Roof over the upper end of a sloping wash tunnel. It keeps spray in and closes the sides above the lift-out doors.

The datum is the middle of the head wall's top edge; lengths run down the tunnel, depths square to its roof. The head wall is 990 mm wide. The next hood begins at 1,330 mm. Frame tubes support the roof from inside at 400 and 955 mm, and posts back the sides at 20 and 955 mm.

Door tops lie 180 mm down, with their inner edges 501 mm from centre. The track that holds them joins the hood's sides 162 mm down.

At 955 mm two lifting lugs, 48 mm across the tunnel and 8 mm thick, rise from the frame at x = ±380; they carry the lift themselves. Four M12 cable glands sit at x = ±400, 55 mm before and behind the lugs' line.

Expect spray inside and a hose outside daily, with dilute peracetic acid. The whole machine may weigh 1,000 kg, so save weight. Forty a year, no dies.

Nothing heavy rests on this roof: the lugs stand on the frame, and two frame tubes support the sheet. So it is a single 1.5 mm sheet of 304, cut by laser and folded twice into a channel 990 mm wide. It weighs about 22 kg; 3 mm sheet would double that for no use.

The sides hang 200 mm down and end 20 mm below the door tops. Spray that runs down inside them leaves behind the doors and falls back into the tunnel. Their outer faces are 495 mm from centre, which leaves 6 mm to the doors' inner edges, so the doors can still be lifted.

Both folds have a 4.5 mm inside radius, because a sharp corner would hold grease and feathers.

The slots for the lugs are 48.2 × 8.2 mm and the gland holes 12.2 mm. With only 0.1 mm on each side, the slots locate the hood on the frame and leave a narrow gap to weld shut.

The part in FreeCAD (millimetres):

```python
"""Front hood.

x runs across the tunnel, y down it from the head wall, z up, square to the roof. The brief's datum lies at z = 760.
"""

import math
import FreeCAD as App
import Part
from FreeCAD import Vector

SKIN = 1.5  # hood, pan, doors, covers
WET_R = 4.5  # inside the folds of hood, pan and tank rim, so that they rinse clean
SLIP = 0.2  # of a tube, tab or gland in its laser-cut hole
HALF = 495  # half the width of tunnel and tank
TUNNEL_H = 760
DOORS, DOOR_PITCH = 4, 955  # on each side
FASCIA_H = 560
HOOD_SEAM = 1330
FRAME_U = [k * DOOR_PITCH for k in range(1, DOORS)]
ROOF_U = FRAME_U[::2]  # these two frames carry the lifting lugs and the door switches
LUG_X, LUG_WIDE, LUG_THICK = 380, 48, 8  # for shackles of 1 t
SENSOR_APART, SENSOR_GLAND_X = 110, 400  # coded door switch


def rail(depth):
    """One face of the folded sheet in section, at this depth below the outside."""
    x, top = HALF - depth, TUNNEL_H - depth
    bend = WET_R + SKIN - depth
    cx, cz = x - bend, top - bend
    d = bend * math.sqrt(0.5)
    return [
        Part.LineSegment(Vector(x, 0, FASCIA_H), Vector(x, 0, cz)).toShape(),
        Part.Arc(Vector(x, 0, cz), Vector(cx + d, 0, cz + d), Vector(cx, 0, top)).toShape(),
        Part.LineSegment(Vector(cx, 0, top), Vector(-cx, 0, top)).toShape(),
        Part.Arc(Vector(-cx, 0, top), Vector(-cx - d, 0, cz + d), Vector(-x, 0, cz)).toShape(),
        Part.LineSegment(Vector(-x, 0, cz), Vector(-x, 0, FASCIA_H)).toShape(),
    ]


start = 0
end = HOOD_SEAM
frame = ROOF_U[0]

left_end = Part.makeLine(Vector(-HALF, 0, FASCIA_H), Vector(-HALF + SKIN, 0, FASCIA_H))
right_end = Part.makeLine(Vector(HALF - SKIN, 0, FASCIA_H), Vector(HALF, 0, FASCIA_H))
section = Part.Face(Part.Wire(rail(0) + [left_end] + rail(SKIN)[::-1] + [right_end]))
sheet = section.extrude(Vector(0, end - start, 0))

holes = []
bottom = TUNNEL_H - 2 * SKIN
wide, thick = LUG_WIDE + SLIP, LUG_THICK + SLIP
for side in (-1, 1):
    corner = Vector(side * LUG_X - wide / 2, frame - start - thick / 2, bottom)
    holes.append(Part.makeBox(wide, thick, 3 * SKIN, corner))
    for way in (-1, 1):
        centre = Vector(side * SENSOR_GLAND_X, frame - start + way * SENSOR_APART / 2, bottom)
        holes.append(Part.makeCylinder((12 + SLIP) / 2, 3 * SKIN, centre))

result = sheet.cut(Part.makeCompound(holes))
Part.show(result)
```
